This board closes the underside of a chest of drawers and passes about 2.3 kN from the case to two legs. From the middle of its finished front edge (x to the right, y to the rear), the finished outline is 1,600 × 436 mm; 8 mm dowels stand 12 mm into its upper face at x = 0 and ±791, y = 37, 133, 261 and 357, and at x = ±203.5 and ±587.5, y = 422; 8 mm coach screws come down into the legs at x = ±585, y = 66, 156, 276 and 366; and 4 mm countersunk screws go down into a beam at y = 216, x = ±100, ±300 and ±500. The legs are solid wood and swell along y by about 1% from y = 216, the room's humidity runs from 35 to 65%, and 300 boards are needed a year.

The outline must stay put while the legs move, so the board is oak-veneered MDF, 18 mm thick, which hardly changes with humidity. It is cut to 1,596 × 432 mm, leaving 2 mm all round for solid oak edges.

The dowel holes are 13 mm deep, 1 mm more than the dowels need, and leave 5 mm of board below. The inner coach screws pass through 9 mm holes and fix each leg. The outer ones lie 150 mm from the leg's middle, where 1% is 1.5 mm, so they get slots 15 mm long in y, with 3.5 mm of play each way.

The beam's screws are countersunk flush in the upper face. Every hole opens on that face, so a router makes the whole board in one set-up.

The part in FreeCAD (millimetres):

```python
"""Bottom."""

import FreeCAD as App
import Part
from FreeCAD import Vector

width, depth = 1600, 460
board = 18  # MDF, bought veneered in oak on both faces
band = 2  # solid oak on its edges; the boards are cut that much smaller
rear_step = 3  # top and bottom stand this far past the uprights
front_t = 22
shut_gap = 2  # behind a shut front
case_y = front_t + shut_gap
deck_d = depth - case_y
upright_d = deck_d - rear_step
opening = (width - 3 * board) / 2
upright_xs = (-opening - board, 0, opening + board)
opening_x = (opening + board) / 2
back_t = 22  # the backs' 16 kg balance an open drawer with a child of 27 kg on it
back_y = upright_d - back_t / 2
dowel_hole = 8
dowel_in_face = 12
face_bore = dowel_in_face + 1
dowel_ys, back_dowel_xs = (37, 133, 261, 357), (-192, 192)
deck_holes = [(x, y) for x in upright_xs for y in dowel_ys] + [(c * opening_x + x, back_y) for c in (-1, 1) for x in back_dowel_xs]
clear_d = 4.5
sink_d = 8
leg_x, leg_y = 585, 240
inner_bolt_ys, outer_bolt_ys = (-60, 60), (-150, 150)
bolt_hole = 9
bolt_slot = 15  # the outer bolts move as the leg swells and shrinks
fixed_bolts, sliding_bolts = ([(x, leg_y - case_y + y) for x in (-leg_x, leg_x) for y in ys] for ys in (inner_bolt_ys, outer_bolt_ys))
beam_y = leg_y - case_y
beam_xs = (-500, -300, -100, 100, 300, 500)


def deck():
    """Top or bottom, inner face up; the face of its front band lies on the X axis."""
    panel = Part.makeBox(width - 2 * band, deck_d - 2 * band, board, Vector(band - width / 2, band, 0))
    return panel.cut([Part.makeCylinder(dowel_hole / 2, face_bore, Vector(x, y, board - face_bore)) for x, y in deck_holes])


def slot(x, y):
    r = bolt_hole / 2
    s = bolt_slot / 2 - r
    outline = Part.Wire([
        Part.LineSegment(Vector(x + r, y - s, 0), Vector(x + r, y + s, 0)).toShape(),
        Part.Arc(Vector(x + r, y + s, 0), Vector(x, y + s + r, 0), Vector(x - r, y + s, 0)).toShape(),
        Part.LineSegment(Vector(x - r, y + s, 0), Vector(x - r, y - s, 0)).toShape(),
        Part.Arc(Vector(x - r, y - s, 0), Vector(x, y - s - r, 0), Vector(x + r, y - s, 0)).toShape(),
    ])
    return Part.Face(outline).extrude(Vector(0, 0, board))


sink_h = (sink_d - clear_d) / 2

result = deck()
result = result.cut([Part.makeCylinder(bolt_hole / 2, board, Vector(x, y, 0)) for x, y in fixed_bolts])
result = result.cut([slot(x, y) for x, y in sliding_bolts])
result = result.cut([Part.makeCylinder(clear_d / 2, board, Vector(x, beam_y, 0)) for x in beam_xs])
result = result.cut([Part.makeCone(clear_d / 2, sink_d / 2, sink_h, Vector(x, beam_y, board - sink_h)) for x in beam_xs])

Part.show(result)
```
